- The dust cap of a charging connector hangs on a rubber strap, whose end is looped round the cable. This part keeps that end in its place on the cable.
- Datum: the cable's axis. The jacket is TPU, 10.5 mm across.
- Strap: 1.5 mm thick, 5.5 mm wide. Its eye is 16.2 mm across outside, lies square to the cable, and the strap leaves it sideways.
- The strap's eye is laid in first; then both are threaded on the cable before the connector is fitted.
- Load: the weight of a light cap, and tugs by hand. The user should be able to shift it along the cable on purpose.
- Outdoors and in a car boot, -10 to 40 °C.
- Yearly number: 30,000.

An eye alone could creep along the cable with every tug, so I hold it between two bands that grip the jacket. The part is a bowed loop, 26.5 mm long and 16.3 mm high, open at both sides so that the strap can leave.

Inside, the ends stand 19.9 mm apart, and the 16.2 mm eye slips in from the side. The bands are 1.7 mm thick and 14 mm across where the cable passes.

TPE stretches over the jacket and grips without a screw or clip. The bore is about 10.1 mm in one band and 10.4 mm in the other, so they are 0.4 and 0.1 mm tight on the cable. The difference comes from the draft of the single pin that forms both holes. The tighter band does most of the holding, and a firm push should move it.

The mould parts through the open sides, so the pin is its only moving core.

The model, in build123d:

```python
"""Tether collar. A bowed loop, open from the side. Both its bands grip the cable, and keep the strap's eye between them."""

from math import radians, tan
from build123d import *

LOOP_SPAN, LOOP_END_H, LOOP_END_W, LOOP_END_T, LOOP_BOW, LOOP_T, LOOP_D, LOOP_BORE = 26.5, 11.5, 3.6, 3.3, 2.4, 1.7, 14, 10


def peg(d, z0, z1, draft=0.6):
    """A round post or hole, d across at z0, that narrows toward z1, or widens if the draft is negative."""
    high = abs(z1 - z0)
    return Solid.make_cone(d / 2, d / 2 - high * tan(radians(draft)), high, Plane((0, 0, z0), z_dir=(0, 0, z1 - z0)))


def bowed(span, end, middle, radius):
    """The collar from the side: straight ends, bowed above and below."""
    with BuildSketch() as s:
        with BuildLine():
            for side in (-1, 1):
                ThreePointArc((-span / 2, side * end / 2), (0, side * middle / 2), (span / 2, side * end / 2))
                Line((side * span / 2, -end / 2), (side * span / 2, end / 2))
        make_face()
        fillet(s.vertices(), radius)
    return s.sketch


middle = LOOP_END_H + 2 * LOOP_BOW
with BuildPart() as p:
    with BuildSketch(Plane.YZ):
        add(bowed(LOOP_SPAN, LOOP_END_H, middle, 1))
        add(bowed(LOOP_SPAN - 2 * LOOP_END_T, LOOP_END_H - LOOP_T, middle - 2 * LOOP_T, 2), mode=Mode.SUBTRACT)
    extrude(amount=LOOP_D, both=True)
    with BuildSketch():
        Circle(LOOP_D / 2)
        for turn in (0, 180):
            Polygon((-LOOP_BORE / 2, 0), (LOOP_BORE / 2, 0), (LOOP_END_W / 2, LOOP_SPAN / 2 + 1), (-LOOP_END_W / 2, LOOP_SPAN / 2 + 1),
                    align=None, rotation=turn)
    extrude(amount=middle, both=True, mode=Mode.INTERSECT)
    add(peg(LOOP_BORE, -LOOP_END_H, LOOP_END_H, -0.6), mode=Mode.SUBTRACT)

result = p.part
```
